Three groups of leads arch down from moving parts of a robot, two from the wheel drives and one from the lift. They need a fixed place to be tied, above a turning shaft. The thickest lead is 12 mm.

Datum: the top of a bracket's foot, midway between two M4 screws 32 mm apart, which may hold your part too.

- Tie points: 35 mm forward and 78 up; 76 mm to the left, 76 to the right and 40 to the right.
- The shaft runs across, 39 mm forward and 43 up, and sweeps a radius of 17.5.
- Behind, the bracket's upright begins 17 mm from the screws.
- Low down, other looms pass on both sides, 34 mm from the middle and up to 25 mm high.

The lift's leads flex with every lift and the wheel drives' leads with every bump in the floor, so the ties must not creep. One per robot, 1,000 a year.

It has to stand on a narrow foot, rise behind the shaft and reach forward over it. That is a Z shape, which 2 mm DC01 sheet gives with two bends and no tool of its own. It is laser cut, tumbled so that no edge cuts a lead, and zinc plated.

The upright is 15 to 17 mm ahead of the screws, which leaves more than 4 mm to the turning shaft. The shelf's underside is at 76 mm and clears the shaft by over 15.

Up to 42 mm the upright is only 52 mm wide, so the looms pass 8 mm beside it. Above, it widens to 192 mm to reach the outer tie points.

Each group has a pair of 5 mm holes, 26 mm apart. A tie goes down through one and up through the other, round a motor lead with its signal leads beside it, and can't slide along the sheet.

CAD program (build123d, mm):

```python
"""Cable shelf. Holds the leads of the wheel drives and the lift above the turning shaft.
x points to the rear and y to the right; the origin is 65 mm behind the brief's datum, at the same height."""

from math import dist
from build123d import *

CLEAR = {3: 3.4, 4: 4.5, 5: 5.5, 6: 6.6, 8: 9, 10: 11}
SHEET = 2
BEND_R = 2
CAMERA_BRIDGE = dict(half=46, height=78, end=76, width=52)
CAMERA_FEET = (32, 130)
SHELF_Y, SHELF_H, SHELF_HALF_W, SHELF_NECK_H = (-112, -82, -56), 76, 96, 42
TIE_X = {"left": 76, "right": -76, "turn": -40}
TIE_Y = -100
TIE_SPAN = 26
TIE_HOLE = 5


def grid(dx, dy, centre=(0, 0)):
    """The corners of a rectangle, or the two ends of a line if one side is 0."""
    return [(centre[0] + x, centre[1] + y) for x in sorted({dx / 2, -dx / 2}, reverse=True) for y in sorted({dy / 2, -dy / 2})]


def outline(points, plane=Plane.XY):
    """A polygon; a third number rounds that corner."""
    with BuildSketch() as sketch:
        with BuildLine():
            Polyline([p[:2] for p in points], close=True)
        make_face()
        for p in points:
            if len(p) > 2:
                fillet(sketch.vertices().sort_by_distance((p[0], p[1], 0))[0], p[2])
    face = sketch.face()
    return plane * (face if face.normal_at().Z > 0 else -face)


def rounds(points, d, z0, z1, plane=Plane.XY, mode=Mode.ADD):
    with BuildSketch(plane.offset(z0)) as sketch:
        with Locations(*points):
            Circle(d / 2)
    extrude(sketch.sketch, z1 - z0, mode=mode)


def holes(points, d, z0, z1, plane=Plane.XY):
    rounds(points, d, z0, z1, plane, Mode.SUBTRACT)


def folded(path):
    """The section of a sheet with square bends, in XZ; the metal lies to the left of the path."""
    ways = [((b[0] - a[0]) / dist(a, b), (b[1] - a[1]) / dist(a, b)) for a, b in zip(path, path[1:])]
    near, far = [], []
    for (x, z), u, v in zip(path, [(0, 0)] + ways, ways + [(0, 0)]):
        turn = u[0] * v[1] - u[1] * v[0]
        near.append((x, z, BEND_R + SHEET * (turn > 0))[:3 if turn else 2])
        far.append((x - SHEET * (u[1] + v[1]), z + SHEET * (u[0] + v[0]), BEND_R + SHEET * (turn < 0))[:3 if turn else 2])
    return outline(near + far[::-1], Plane.XZ)


SHELF_SCREWS, CAMERA_REAR_SCREWS = (grid(CAMERA_FEET[0], 0, at) for at in grid(0, CAMERA_FEET[1]))
TIES = [(x, TIE_Y) for x in TIE_X.values()]
SHELF_PATH = [(SHELF_Y[0], SHELF_H), (SHELF_Y[1], SHELF_H), (SHELF_Y[1], 0), (SHELF_Y[2], 0)]

neck, top = CAMERA_BRIDGE["width"] / 2, SHELF_H + SHEET
right = [(neck, 0), (neck, SHELF_NECK_H, 6), (SHELF_HALF_W, SHELF_H - 16, 4), (SHELF_HALF_W, top)]
with BuildPart() as part:
    extrude(folded(SHELF_PATH), SHELF_HALF_W + 1, both=True)
    extrude(outline(right + [(-p[0], *p[1:]) for p in right[::-1]], Plane.YZ), SHELF_Y[0] - 1, mode=Mode.INTERSECT)
    holes([(y, -x) for x, y in SHELF_SCREWS], CLEAR[4], 0, SHEET)
    holes([(y, -x) for at in TIES for x, y in grid(TIE_SPAN, 0, at)], TIE_HOLE, SHELF_H, top)

result = part.part
```
